- First link of a small robot's leg: it hangs on the hip's yaw servo and carries the roll servo. The same part should serve left and right.
- Datum: yaw axis, at the lower face of its bearing; X forward, Z up, mm.
- Yaw horn: face at z = 1, 16 across, four 2 mm screws on a 12 circle, 3 deep at most. Bearing 16 × 22 × 4 from z = 0 up.
- The trunk's floor is at z = 2.5, and the link turns under it.
- Roll servo: 20 wide, from x = -9.5 to 13.5, its top at z = -3. Case screws in its rear face at y = ±8, z = -5.
- A front plate lies against x = 13.5 and is screwed on at y = ±9.2, z = -0.3.
- Loads: 8.6 N, 0.2 N m of tilt, 0.6 N m about the yaw axis.
- 40,000 a year.

Between the bearing and the roll servo there are only 3 mm of height, so the link is a flat deck with a wall behind. The deck is 2.6 mm thick and 23 mm wide. The rear wall is 2.8 mm thick, reaches down to z = -16 and takes the two case screws. PA6-GF30 gives the stiffness, and the part is symmetric, so one mould serves both legs.

A spigot 1 mm high fills the bearing's bore under the horn. An 18 mm shoulder, 0.4 mm high, touches the inner ring alone.

The horn screws are sunk from below, with 2.2 mm of plastic under their heads. A 5 mm screw then has 2.8 mm in the horn, and its head just clears the servo under it.

At the front the deck thickens up to z = 2.1, which gives the front plate's screws material to bite in. This block is hollowed round the bearing and passes 0.4 mm under the trunk's floor.

The part in CadQuery (millimetres):

```python
"""Yaw link."""

import cadquery as cq

DRAFT = 0.6  # degrees, on walls over 3 high
PILOT, CLEAR, HEAD_ROOM = 1.6, 2.3, 4.2  # holes for 2 mm tapping screws
CASE_NOSE = 9.5
CASE_DEPTH = 23
HORN_T = 3
HORN_CIRCLE = 12
NEAR_HOLE = 7.5
HOLE_SIDE = 8
SUNK_GRIP = 2.2
HORN_HOLES = [(HORN_CIRCLE / 2, 0), (0, HORN_CIRCLE / 2), (-HORN_CIRCLE / 2, 0), (0, -HORN_CIRCLE / 2)]
BIG_BEARING = (16, 22, 4)
SPIGOT = BIG_BEARING[2] - HORN_T  # a link fills the rest of the bore, beyond the horn
SHOULDER_D, SHOULDER_T = 18, 0.4  # bears on the inner ring alone
CRUSH, RIB_D, RIB_ROOM = 0.1, 1, 0.1  # moulded seats and journals stand RIB_ROOM clear of the ring, and their crush ribs reach CRUSH into it
ROLL_X, ROLL_Z = 16.5, -12.5  # roll horn in the yaw link
LINK_HALF, LINK_WALL, LINK_DROP, LINK_TOP = 11.5, 2.8, -16, 2.1
ROLL_CASE_X = ROLL_X - HORN_T
ROLL_PLATE_SCREWS = [(9.2, -0.3), (-9.2, -0.3)]
ROLL_PLATE_TAPPED = 5.4


def outline(workplane, back, front, radius):
    """A rectangle across the link, with its two back corners rounded."""
    return (
        workplane.moveTo(front, -LINK_HALF)
        .lineTo(front, LINK_HALF)
        .lineTo(back + radius, LINK_HALF)
        .tangentArcPoint((back, LINK_HALF - radius), relative=False)
        .lineTo(back, -LINK_HALF + radius)
        .tangentArcPoint((back + radius, -LINK_HALF), relative=False)
        .close()
    )


def journal(bearing, height, start=45, lead=0.3):
    """A moulded journal for a bearing's inner ring, with a lead-in at its tip."""
    r = bearing[0] / 2
    envelope = (
        cq.Workplane("XZ")
        .polyline([(0, height), (r - 0.3, height), (r + 0.3, height - 2 * lead), (r + 0.3, 0), (0, 0)])
        .close()
        .revolve(360, (0, 0, 0), (0, 1, 0))
    )
    ribs = (
        cq.Workplane("XY")
        .polarArray(r + CRUSH - RIB_D / 2, start, 360, 4)
        .circle(RIB_D / 2)
        .extrude(height)
    )
    return cq.Workplane("XY").circle(r - RIB_ROOM).extrude(height).union(ribs).intersect(envelope)


ROLL_BACK_X = ROLL_CASE_X - CASE_DEPTH
ROLL_BACK_SCREWS = [(side * HOLE_SIDE, ROLL_Z + NEAR_HOLE) for side in (1, -1)]

rear, deck, under = ROLL_BACK_X - LINK_WALL, -SHOULDER_T, ROLL_Z + CASE_NOSE
underside = cq.Workplane(cq.Plane(origin=(0, 0, under), xDir=(1, 0, 0), normal=(0, 0, -1)))

plate = outline(cq.Workplane("XY", origin=(0, 0, under)), rear, ROLL_CASE_X, 2).extrude(deck - under)
wall = outline(underside, rear, ROLL_BACK_X, 2).extrude(under - LINK_DROP, taper=DRAFT)
front = (
    cq.Workplane("XY", origin=(0, 0, deck))
    .center((7.2 + ROLL_CASE_X) / 2, 0)
    .rect(ROLL_CASE_X - 7.2, 2 * LINK_HALF)
    .extrude(LINK_TOP - deck)
    .cut(cq.Workplane("XY", origin=(0, 0, deck)).circle(BIG_BEARING[1] / 2 + 0.3).extrude(LINK_TOP - deck))
)
shoulder = cq.Workplane("XY").circle(SHOULDER_D / 2).extrude(-SHOULDER_T)

link = plate.union(wall).union(front).union(shoulder).union(journal(BIG_BEARING, SPIGOT))

# horn screws, sunk from below, and the horn's own screw
link = (
    link.copyWorkplane(underside)
    .pushPoints(HORN_HOLES)
    .cboreHole(CLEAR, HEAD_ROOM, SPIGOT - SUNK_GRIP - under)
)
link = link.copyWorkplane(underside).pushPoints([(0, 0)]).hole(5)

# roll plate and roll case screws
link = (
    link.copyWorkplane(cq.Workplane("YZ", origin=(ROLL_CASE_X, 0, 0)))
    .pushPoints(ROLL_PLATE_SCREWS)
    .hole(PILOT, ROLL_PLATE_TAPPED)
)
link = (
    link.copyWorkplane(cq.Workplane("YZ", origin=(ROLL_BACK_X, 0, 0)))
    .pushPoints(ROLL_BACK_SCREWS)
    .hole(CLEAR, LINK_WALL)
)

result = link
```
